- Top or bottom member of the square frame that carries the air-outlet flaps in a generator enclosure's end wall.
- Datum: middle of the frame, outer wall face. The wall's opening is 1,830 mm square; the air passage must stay 1,750 mm square.
- The frame's two aluminium uprights are 40 mm wide and 150 mm deep, run the full height, and stand 1,750 mm apart. The rail joins them.
- Behind the frame, 150 mm in, a sponge seal 40 mm wide presses on it all round.
- The top flap's round edge turns 5 mm below the upper rail. A stop for the lowest flap is welded on the lower rail, 110 mm in.
- The upper rail carries about 10 kg of wall panel. The flaps hang from the uprights.
- Rain outside, warm air from the radiator inside.
- 120 a year.

Wall on one side, flaps on the other and a seal behind: the rail needs flat faces all round. A closed box section gives them without folding. It is 150 × 40 × 3 mm extruded 6063-T6 section, bought as stock, sawn square to 1,750 mm, welded between the uprights and painted with the frame.

- The 40 mm height fills the space between the 1,830 mm opening and the 1,750 mm passage, and gives the sponge seal its full width.
- The 150 mm depth matches the uprights, so the seal runs over level corners.
- The square ends butt against the uprights, which close the tube.
- Sag: 10 kg of wall and the rail's own 5.2 kg are about 150 N. Over a simple span of 1,750 mm, with I = 328,000 mm⁴, that gives about 0.5 mm, so the top flap keeps most of its 5 mm.
- A solid bar of this size would weigh 28 kg.

CAD program (CadQuery, mm):

```python
"""Damper rail, about its own middle: X along the rail, Y into the enclosure, Z up.

In the frame that point lies 75 mm in from the outer wall face, and 895 mm above or below the frame's middle.
"""

import cadquery as cq

RADIATOR_SIZE = 1750
DAMPER_BOX = (150, 40, 3)

width, height, wall = DAMPER_BOX

result = (
    cq.Workplane("YZ")
    .rect(width, height)
    .rect(width - 2 * wall, height - 2 * wall)
    .extrude(RADIATOR_SIZE / 2, both=True)
)
```
